Datum: centre of the base plate's top, z up, mm.
- Lower housing of a benchtop reader.
- Base plate 407 × 410 × 6, edges to be hidden. M4 threads: x ±197.5 at y −140, 10, 150; y 200 at x 0, ±170. Chamber walls stand on the plate, out to x 188 and y ±192.
- Cover: outline 420 × 424, meets at z 39. It rests on a ledge 3 higher, inside its 1.8 lip; its groove ends 6.3 in from the outline.
- Two hinges, 50 wide, x ±120, on a face at y 205.5. M5 screws 15 either side of centre, z 24. Each brakes with 2 N m.
- Drawer frame 189 × 58 in the front, centre x 95.5, z 37.
- Captive M4 screws at (±199, −168) need guiding; their clips stop at z 28.
- Four M5 hose connectors, left, on a face at x −195: y −103.5, −86.5, −69.5, −52.5, z 18. They reach out 9 and must not protrude.
- Wiped with ethanol. 200 a year.

For 200 large frames a year I cast polyurethane in a simple mould and paint it. The walls are 5 mm at the seam, with 2.5° of draft.

Castings this size vary by about 0.3%, or 1.3 mm over 420 mm. The tongue that carries the cover is therefore 1.9 mm thick, with 1.3 mm free on each side in the cover's groove. For the same reason the nine M4 screws pass through 5.5 mm holes, under washers, in a 3.5 mm rim that lies on the base plate. The skirt drops 6 mm to hide the plate's edge.

The hinges' load goes into ribs 10.5 mm thick with M5 inserts cast in, because threads cut in the plastic would wear. The hinges also fix the cover at the rear. If one casting is 0.3% large and the other 0.3% small, the tongue's front is 2.5 mm out (0.6% of 414 mm), 1.2 mm more than the groove's play, and the cover would not close. The fitter then centres it with shims of up to 1.2 mm, behind the hinge leaves on the smaller casting. Behind the lower leaves, such shims bring the tongue within 0.1 mm of the cover's hinge ribs, which would catch it as the cover swings up. The tongue therefore stops 32.5 mm either side of each hinge's centre, clear of these ribs, which are 62 mm wide. Two bosses rise to z 28 to guide the captive screws and stop their clips.

The hose connectors sit in a recess with a 4 mm back wall, so their barbs stay inside the outline. Slides at the left and rear free these shapes from the mould.

The model, in build123d:

```python
"""Lower shell. Its z = 0 lies 60 below the base plate's top."""

import math
from build123d import *

WIDTH = 420
DEPTH = 424
SKIRT = 54
SEAM = 99
TONGUE = 3
WALL, SHELL_WALL, LIP, SEAM_PLAY, DRAFT, EDGE = 4, 5, 1.8, 1.3, 2.5, 3  # the play takes 0.3% on each casting, once shims at the hinges centre the cover
HINGE_X = (-120, 120)
HINGE_R = 6.5
HINGE_PITCH = 30
PAD_Y = 195
LATCHES = [(-199, -168), (199, -168)]
LATCH_GUIDE = 88
RIM, RIM_OPENING = 3.5, (381, 392)  # the lower shell's ledge, which lies on the base plate
SHELL_SCREWS = [(x, y) for x in (-197.5, 197.5) for y in (-140, 10, 150)] + [(x, 200) for x in (-170, 0, 170)]
DOOR_X, BEZEL_Y, BEZEL, BEZEL_Z = 95.5, -211, (189, 58), 97
BASE = (407, 410)
PLATE_T = 6
FLOOR = SKIRT + PLATE_T
PORT_X = -195
PORT_Z = 78
PORT_PITCH = 17
VALVE_Y = (-95, -61)
PORT_Y = [y + side * PORT_PITCH / 2 for y in VALVE_Y for side in (-1, 1)]
LOW, HIGH = (Align.CENTER, Align.CENTER, Align.MIN), (Align.CENTER, Align.CENTER, Align.MAX)
CUT = Mode.SUBTRACT
X, Y, Z = Vector(1, 0, 0), Vector(0, 1, 0), Vector(0, 0, 1)


def facing(x, y, z, way, across=None):
    return Plane(origin=(x, y, z), x_dir=across, z_dir=way).location


def block(x, y, z, mode=Mode.ADD):
    with Locations((sum(x) / 2, sum(y) / 2, sum(z) / 2)):
        Box(abs(x[1] - x[0]), abs(y[1] - y[0]), abs(z[1] - z[0]), mode=mode)


def bore(d, depth):
    Cylinder(d / 2, depth, align=HIGH, mode=CUT)


ON_HINGES = [facing(x, DEPTH / 2 - HINGE_R, SEAM, Y, Z) for x in HINGE_X]
HINGE_SCREWS = [hinge * Pos(u, v) for u in (-HINGE_PITCH / 2, HINGE_PITCH / 2) for hinge in ON_HINGES for v in (-HINGE_PITCH / 2, HINGE_PITCH / 2)]


def seam_ring(outer, inner, height):
    with BuildPart() as ring:
        with BuildSketch(Plane.XY.offset(SEAM)):
            RectangleRounded(WIDTH - 2 * outer, DEPTH - 2 * outer, 1.5)
            Rectangle(WIDTH - 2 * inner, DEPTH - 2 * inner, mode=CUT)
        extrude(amount=height)
    return ring.part


def openings(hinge_screws):
    """What both shells give up at the seam: the bezel's window and the hinges' seats."""
    block((DOOR_X - BEZEL[0] / 2 - 0.5, DOOR_X + BEZEL[0] / 2 + 0.5), (-DEPTH, BEZEL_Y + 10), (BEZEL_Z - BEZEL[1] / 2 - 0.5, BEZEL_Z + BEZEL[1] / 2 + 0.5), CUT)
    with Locations(*ON_HINGES):
        Box(52, 52, 10, align=LOW, mode=CUT)
    with Locations(*hinge_screws):
        bore(6, 8)


with BuildPart() as shell:
    with BuildSketch(Plane.XY.offset(SEAM)):
        Rectangle(WIDTH, DEPTH)
    extrude(amount=SKIRT - SEAM, taper=DRAFT)
    fillet(shell.edges().sort_by(Axis.Z)[:-4], EDGE)
    with BuildSketch(Plane.XY.offset(SEAM)):
        Rectangle(WIDTH - 2 * SHELL_WALL, DEPTH - 2 * SHELL_WALL)
    extrude(amount=FLOOR - SEAM, taper=DRAFT, mode=CUT)
    with Locations((0, 0, FLOOR)):
        Box(BASE[0] + 2 * SEAM_PLAY, BASE[1] + 2 * SEAM_PLAY, PLATE_T, align=HIGH, mode=CUT)
    add(seam_ring(LIP + SEAM_PLAY, SHELL_WALL, TONGUE))
    with BuildSketch(Plane.XY.offset(FLOOR)):
        Rectangle(WIDTH - 2 * WALL, DEPTH - 2 * WALL)
        RectangleRounded(*RIM_OPENING, 1, mode=CUT)
    extrude(amount=RIM)
    for x in HINGE_X:
        block((x - 31, x + 31), (PAD_Y, DEPTH / 2 - 2.5), (FLOOR, SEAM))
        block((x - 32.5, x + 32.5), (PAD_Y, DEPTH), (SEAM, SEAM + TONGUE), CUT)  # the cover's hinge ribs swing through here, even with shims
    with Locations(*[(*at, FLOOR + RIM) for at in SHELL_SCREWS]):
        bore(5.5, RIM)
    for x, y in LATCHES:  # these bosses guide the captive screws
        block((x - math.copysign(6, x), x + math.copysign(8, x)), (y - 6, y + 6), (FLOOR, LATCH_GUIDE))
        with Locations((x, y, LATCH_GUIDE)):
            bore(4.8, LATCH_GUIDE - FLOOR)
    block((2.5 - WIDTH / 2, PORT_X + WALL), (PORT_Y[0] - 14, PORT_Y[-1] + 14), (FLOOR, PORT_Z + 14))  # bay for the inlets
    block((-WIDTH, PORT_X), (PORT_Y[0] - 10, PORT_Y[-1] + 10), (PORT_Z - 10, PORT_Z + 10), CUT)
    with Locations(*[facing(PORT_X, y, PORT_Z, -X) for y in PORT_Y]):
        bore(5.3, WALL)
    openings(HINGE_SCREWS[:4])

result = shell.part
```
